Seal the joint between a motor's rear cover and the wall it closes. Coordinates are from the shaft axis; the outlines mirror about both axes.

The cover has a recess 1 mm deep, and its rim closes metal to metal. One quarter of the recess's edge runs through (56.2, 72.6), (56.2, 66.2), (61.8, 66.2) and (68.6, 59.4), stepping inside the screws. The opening in the wall opposite runs through (54, 69), (54, 64), (59, 64) and (65, 58). The wall's top is flat.

Inside it reaches about 105 C; outside there is coolant splash. Fitters open the cover to change a battery, often overhead, so the seal must stay with the cover. 3,000 a year.

The metal rim fixes the squeezed height at 1 mm, so the thickness decides the squeeze. At 1.5 mm the foam is compressed by a third however hard the screws are tightened.

Closed-cell silicone sponge stands the 105 C. An adhesive back keeps it in the cover when that is lifted off. It is cut in one piece from sheet with a steel-rule die, so there is no joint to leak.

The outline lies 0.2 inside the recess, enough to lay it in without wrinkles. The band is 3.3 wide and rests fully on the wall along the straight sides. At the steps beside the screws the opening comes closer, and about 2 mm still bears. The screws stay outside the seal, so their holes need none of their own.

Beside each screw the window's corners are rounded by 1.5 and 4.5, which takes 6 of a side 6.4 long. A rounding of 6 would keep the band's width even, but with the 1.5 it takes 7.5, so the line doubles back and leaves a slit 1.1 long and at most 0.1 wide. No steel rule bends to that. With 4.5 the band widens to 3.9 at that corner. The extra foam lies over the opening and changes nothing in the sealing.

CAD program (CadQuery, mm):

```python
"""Cover gasket."""

import math
import cadquery as cq

GASKET = 1.5
COVER_RECESS = [(56.2, 72.6, 1.5), (56.2, 66.2, 2.5), (61.8, 66.2, 2.5), (68.6, 59.4, 2.5)]  # it passes inside the screws
GASKET_PLAY, COVER_GASKET_W = 0.2, 3.3
WINDOW_STEP_R = 4.5  # the most beside a screw: with the next corner's 1.5 it has to fit a side of 6.4


def slope(length, angle):
    return length * math.tan(math.radians(angle))


def outline(points):
    """A closed wire through rounded corners (x, y, radius)."""
    corners, rounds = [cq.Vector(x, y, 0) for x, y, _ in points], []
    for k, corner in enumerate(corners):
        radius = points[k][2]
        back, ahead = (corners[k - 1] - corner).normalized(), (corners[(k + 1) % len(corners)] - corner).normalized()
        half = back.getAngle(ahead) / 2
        leg = radius / math.tan(half)
        rounds.append((corner + back * leg, corner + (back + ahead).normalized() * (radius / math.sin(half) - radius), corner + ahead * leg))
    sketch = cq.Workplane("XY").moveTo(rounds[0][2].x, rounds[0][2].y)
    for start, middle, end in rounds[1:] + rounds[:1]:
        sketch = sketch.lineTo(start.x, start.y).threePointArc((middle.x, middle.y), (end.x, end.y))
    return sketch.close()


def four_corners(corner):
    """Mirrors the corners of one quarter about both axes."""
    half = corner + [(x, -y, r) for x, y, r in corner[::-1]]
    return half + [(-x, y, r) for x, y, r in half[::-1]]


def foam_gasket(edge, window):
    return outline(edge).extrude(GASKET).cut(outline(window).extrude(GASKET))


def cover_gasket_outlines():
    """Outside and window, each so far inside the recess."""
    def inside(by):
        (xa, ya, ra), (xb, yb, rb), (xc, yc, rc), (xd, yd, rd) = COVER_RECESS
        shift = slope(by, 22.5)
        return four_corners([(xa - by, ya - by, ra), (xb - by, yb - by, min(rb + by, WINDOW_STEP_R)), (xc - shift, yc - by, rc), (xd - by, yd - shift, rd)])
    return inside(GASKET_PLAY), inside(GASKET_PLAY + COVER_GASKET_W)


result = foam_gasket(*cover_gasket_outlines())
```
